This wheel drives a brass pinion in the last but one stage of a valve servo, with up to 0.69 N·m when the valve seizes, in both directions and at up to 80 °C. Taking the pinion's foot as z = 0, the pinion has nine teeth of module 0.8 mm, 8.9 mm over their tips, with a groove turned to 7.2 mm between z = 1.75 and 3.25, and it turns on a 3 mm pin. The driving pinion, ten teeth of module 0.6 mm at 25° with a shift of +0.2, stands 15.6 mm away from z = 0 to 5.8, other wheels run below z = -0.8 and above z = 5.8, and 40,000 are needed a year.

The centre distance gives 42 teeth of module 0.6 mm. At 0.69 N·m they carry 0.69 / 0.0126 = 55 N. On a 5 mm face I estimate 54 MPa in the root, which glass-filled nylon bears at 80 °C, though without much to spare.

Pressing a plastic wheel onto a toothed pinion would leave it stressed for life. I mould it over the pinion's foot instead. It then drives the brass teeth directly: about 170 N at 4 mm radius, spread over nine flanks, comes to only some 3 MPa. Plastic that flows into the turned groove locks the wheel along the axis.

A solid disc 5 mm thick would sink and warp. Both faces are dished between the hub, 6 mm in radius, and the rim at 10 mm, which leaves a web of 2.2 mm. Hub and rim keep the full 5 mm, so the wheel stays 0.8 mm clear of its neighbours above and below.

The model, in CadQuery:

```python
"""Third wheel. Moulded over the foot of its pinion, whose teeth key it."""

import math
import cadquery as cq


def polar(radius, angle):
    return cq.Vector(radius * math.cos(math.radians(angle)), radius * math.sin(math.radians(angle)), 0)


PRESSURE_ANGLE, SHIFT = 25, 0.2  # pinions are shifted out and wheels in
ROOT_FILLET = 0.4  # in modules: every flank runs into its root circle without a corner


class Stage:
    def __init__(self, module, pinion, wheel, face, pinion_d, pinion_thinning, wheel_thinning):
        self.module, self.pinion, self.wheel, self.face = module, pinion, wheel, face
        self.pinion_d, self.pinion_thinning, self.wheel_thinning = pinion_d, pinion_thinning, wheel_thinning


THIRD = Stage(0.6, 10, 42, 5, 7.3, 0.06, 0.06)
LAST = Stage(0.8, 9, 36, 8, 8.9, 0.16, 0)


def tip_r(stage):
    return stage.module * (stage.wheel / 2 + 1 - SHIFT)


LEVEL_GAP = 0.8
THIRD_RIM_R = 10
THIRD_PINION_L, THIRD_HUB_R, THIRD_WEB, THIRD_DISH = THIRD.face + LEVEL_GAP + LAST.face, 6, 2.2, 0.8
KEY_GROOVE_D, KEY_GROOVE_Z, KEY_GROOVE_W = 7.2, 1.75, 1.5  # locks the moulded wheel along its pinion


def gear_outline(teeth, module, shift, thinning, tip):
    """Involute teeth with round roots; one tooth points along +x."""
    angle = math.radians(PRESSURE_ANGLE)
    pitch = module * teeth / 2
    base, root = pitch * math.cos(angle), pitch - module * (1.25 - shift)
    thickness = module * (math.pi / 2 + 2 * shift * math.tan(angle)) - thinning

    def half_tooth(radius):
        roll = math.acos(min(base / radius, 1))
        return math.degrees(thickness / 2 / pitch + math.tan(angle) - angle - math.tan(roll) + roll)

    # the fillet leaves the flank at the foot, and meets the root circle at the heel; inside the base circle the flank is radial
    fillet_r = ROOT_FILLET * module
    centre = root + fillet_r
    if centre < math.hypot(base, fillet_r):
        foot, heel = math.sqrt(centre**2 - fillet_r**2), half_tooth(base) + math.degrees(math.asin(fillet_r / centre))
    else:
        foot, heel = math.hypot(base, math.sqrt(centre**2 - base**2) - fillet_r), half_tooth(centre) + math.degrees(fillet_r / base)
    start = max(base, foot)
    radii = [start + (tip - start) * (k / 5) ** 1.5 for k in range(6)]
    tooth = []
    for side in (-1, 1):
        tooth.append(
            cq.Edge.makeTangentArc(polar(root, side * heel), polar(1, side * (heel - 90)), polar(foot, side * half_tooth(foot)))
        )
        if foot < base:
            tooth.append(cq.Edge.makeLine(polar(foot, side * half_tooth(base)), polar(base, side * half_tooth(base))))
        tooth.append(cq.Edge.makeSpline([polar(radius, side * half_tooth(radius)) for radius in radii]))
    tooth.append(cq.Edge.makeThreePointArc(*[polar(tip, side * half_tooth(tip)) for side in (-1, 0, 1)]))
    tooth.append(cq.Edge.makeThreePointArc(*[polar(root, turn) for turn in (heel, 180 / teeth, 360 / teeth - heel)]))
    return cq.Wire.assembleEdges(
        [edge.rotate(cq.Vector(0, 0, 0), cq.Vector(0, 0, 1), 360 * k / teeth) for k in range(teeth) for edge in tooth]
    )


def pinion_outline(stage):
    return gear_outline(stage.pinion, stage.module, SHIFT, stage.pinion_thinning, stage.pinion_d / 2)


def wheel_outline(stage):
    return gear_outline(stage.wheel, stage.module, -SHIFT, stage.wheel_thinning, tip_r(stage))


def dish(hub_r, rim_r, depth):
    """The drafted, round-cornered ring that is cored out of a wheel from z = 0."""
    profile = (
        cq.Sketch()
        .polygon([(hub_r, 0), (rim_r, 0), (rim_r - 0.2, depth), (hub_r + 0.2, depth), (hub_r, 0)])
        .vertices(">Y")
        .fillet(0.5)
    )
    return cq.Workplane("XZ").placeSketch(profile).revolve(360, (0, 0, 0), (0, 1, 0))


def make_third_pinion():
    """The toothed body of the pinion, with its key groove."""
    groove = (
        cq.Workplane("XY", origin=(0, 0, KEY_GROOVE_Z))
        .circle(LAST.pinion_d)
        .circle(KEY_GROOVE_D / 2)
        .extrude(KEY_GROOVE_W)
    )
    return cq.Workplane("XY").add(pinion_outline(LAST)).toPending().extrude(THIRD_PINION_L).cut(groove)


def third_wheel_form():
    upper_dish = (
        dish(THIRD_HUB_R, THIRD_RIM_R, THIRD.face - THIRD_WEB - THIRD_DISH)
        .rotate((0, 0, 0), (1, 0, 0), 180)
        .translate((0, 0, THIRD.face))
    )
    return (
        cq.Workplane("XY")
        .add(wheel_outline(THIRD))
        .toPending()
        .extrude(THIRD.face)
        .cut(dish(THIRD_HUB_R, THIRD_RIM_R, THIRD_DISH))
        .cut(upper_dish)
    )


result = third_wheel_form().cut(make_third_pinion())
```
